A toy quadcopter has a small ABS water tank at its tail, and this part closes the tank's front, carries the whole mist unit, and should help it to hold 4.5 ml, of which the tank takes 4.2. Measured from the tank's axis and front rim, the bore is a circle of 13.1 mm radius with a flat floor 3.6 mm below the axis, narrowing inward by 0.7 degrees. Its first 0.6 mm is stepped 0.35 mm a side wider, to centre the cap before it is welded. Two bushes in the foam body end level with the axis, 17 mm to each side and 4.8 mm ahead of the rim, and take 1.7 mm screws from below; an oval window in the foam, 15.3 × 7.3 mm at its narrowest and centred 7.5 mm above the axis, runs forward to a propeller duct 10.8 mm ahead of the rim. The filled unit pulls down with 4.3 N in a hard landing, some 13 mm behind the bushes. It must never leak, in 200,000 craft a year.

A joint that stays tight without glue or gasket suggests an ultrasonic weld, so the cap is injection-moulded ABS like the tank. Its skirt is 0.3 mm a side larger than the bore and melts in over 1.1 mm of depth. That closes all round even if both mouldings vary a little.

The load hangs behind the bushes and wants to tip the unit. Two ears, 1.2 mm thick with 1.9 mm holes, take the weight, and a gusset under each leads it into the plate. A hollow snout, 15 × 7 mm, bears in the foam's window and stops the tipping. It ends 10.7 mm ahead of the rim, about level with the duct's wall.

The snout is open to the tank and adds about 0.6 ml of water, which the barrel alone would lack. The plate is 1.2 mm thick. A side core with two pins forms the holes in the ears.

The model, in build123d:

```python
"""Tank cap. Its origin lies on the tank's axis at the front rim; z points forward and y up. Drawn as welded: its skirt has melted into the bore until the ears met the rim."""

import math
from build123d import *

WALL = 0.95
DRAFT = 1
CORE_DRAFT = 0.5  # bores, ribs and posts
CLEAR_D = 1.9
SNOUT_W, SNOUT_H, SNOUT_Z = 15, 7, 28.5  # the snout's width and height, and how high its middle lies on the craft
FIXING_X, FIXING_Y = -97.5, 17
MIST_X, MIST_Z = -116.5, 21
TANK_D, TANK_L, TANK_FLOOR, TANK_DRAFT = 28.4, 14.2, -4.7, 0.7
RIM_IN = WALL + TANK_L * math.tan(math.radians(TANK_DRAFT))  # from the rear outline in to the bore at the front rim
TANK_COVE, TANK_CORNER = 0.5, 2  # radii of its inside corners, and outside along its floor
CAP_T, EAR_T, EAR_W, GUSSET_Y = 1.2, 1.2, 6, 10
WELD_BITE, WELD_LEAD, WELD_DEEP = 0.3, 0.6, 1.1  # ultrasonic shear joint of the cap: interference a side, lead-in, melted depth
SNOUT_END = -91.6


class Pin(BasePartObject):
    """A round boss or hole along z: diameter d at z0, narrowing toward z1."""

    def __init__(self, d, z0, z1, draft=CORE_DRAFT, mode=Mode.ADD):
        plane, length = Plane((0, 0, z0), x_dir=(1, 0, 0), z_dir=(0, 0, z1 - z0)), abs(z1 - z0)
        tip = d / 2 - length * math.tan(math.radians(draft))
        super().__init__(Solid.make_cone(d / 2, tip, length, plane) if draft else Solid.make_cylinder(d / 2, length, plane), mode=mode)


class Pad(BasePartObject):
    """A block or pocket along z: x0 to x1 and width at z0, narrowing toward z1."""

    def __init__(self, x0, x1, width, z0, z1, draft=DRAFT, radius=0.0, mode=Mode.ADD):
        length, high, way = abs(x1 - x0), abs(z1 - z0), math.copysign(1, z1 - z0)
        lean = high * math.tan(math.radians(draft))
        corner = Plane((min(x0, x1), way * width / 2, z0), x_dir=(1, 0, 0), z_dir=(0, -way, 0))
        block = Solid.make_wedge(length, high, width, lean, lean, length - lean, width - lean, corner)
        super().__init__(block.fillet(radius, block.edges().filter_by(Plane.XY, reverse=True)) if radius else block, mode=mode)


def tank_section(inset, z):
    """The tank's section, so far inside its rear outline: a circle with a flat floor and round corners."""
    with BuildSketch(Plane.XY.offset(z)) as sketch:
        with Locations(Rot(0, 0, -90)):
            Circle(TANK_D / 2 - inset)
        with Locations((0, TANK_FLOOR + inset)):
            Rectangle(2 * TANK_D, TANK_D, align=(Align.CENTER, Align.MAX), mode=Mode.SUBTRACT)
        fillet(sketch.vertices().group_by(Axis.Y)[0], max(TANK_CORNER - inset, TANK_COVE))
    return sketch.sketch


def cap_section(ease, z):
    """The cap's outline, which is larger than the tank's bore by the weld's interference."""
    return tank_section(RIM_IN - WELD_BITE - ease, z)


EAR_PLACES = [Location((side * FIXING_Y, 0, FIXING_X - MIST_X - TANK_L), (90, 0, 0)) for side in (1, -1)]

floor = TANK_FLOOR + RIM_IN
snout, reach = SNOUT_END - MIST_X - TANK_L, FIXING_X - MIST_X - TANK_L
with BuildPart() as cap:
    extrude(cap_section(0, 0), -WELD_LEAD - WELD_DEEP, taper=TANK_DRAFT)
    extrude(cap_section(-CAP_T, -CAP_T), -CAP_T, taper=-DRAFT, mode=Mode.SUBTRACT)
    for wall, start, end, mode in ((0, 0, snout, Mode.ADD), (WALL + 0.15, -CAP_T, snout - CAP_T, Mode.SUBTRACT)):  # the snout steadies the unit in the foam, and holds water too
        with BuildSketch(Plane.XY.offset(start)):
            with Locations((0, SNOUT_Z - MIST_Z)):
                SlotOverall(SNOUT_W - 2 * wall, SNOUT_H - 2 * wall)
        extrude(amount=end - start, taper=CORE_DRAFT, mode=mode)
    with Locations((0, (floor - EAR_T) / 2 + 0.7)), PolarLocations(0, 2):  # gussets under the ears
        Pad(GUSSET_Y - EAR_T / 2, GUSSET_Y + EAR_T / 2, -0.6 - floor - EAR_T, 0, reach + 1, CORE_DRAFT)
    with Locations((0, -EAR_T / 2)), PolarLocations(0, 2):
        Pad(FIXING_Y - 9, FIXING_Y + EAR_W / 2, EAR_T, 0, reach + EAR_W / 2, CORE_DRAFT)
    with Locations(*EAR_PLACES):
        Pin(CLEAR_D, 0, EAR_T, 0, Mode.SUBTRACT)

result = cap.part
```
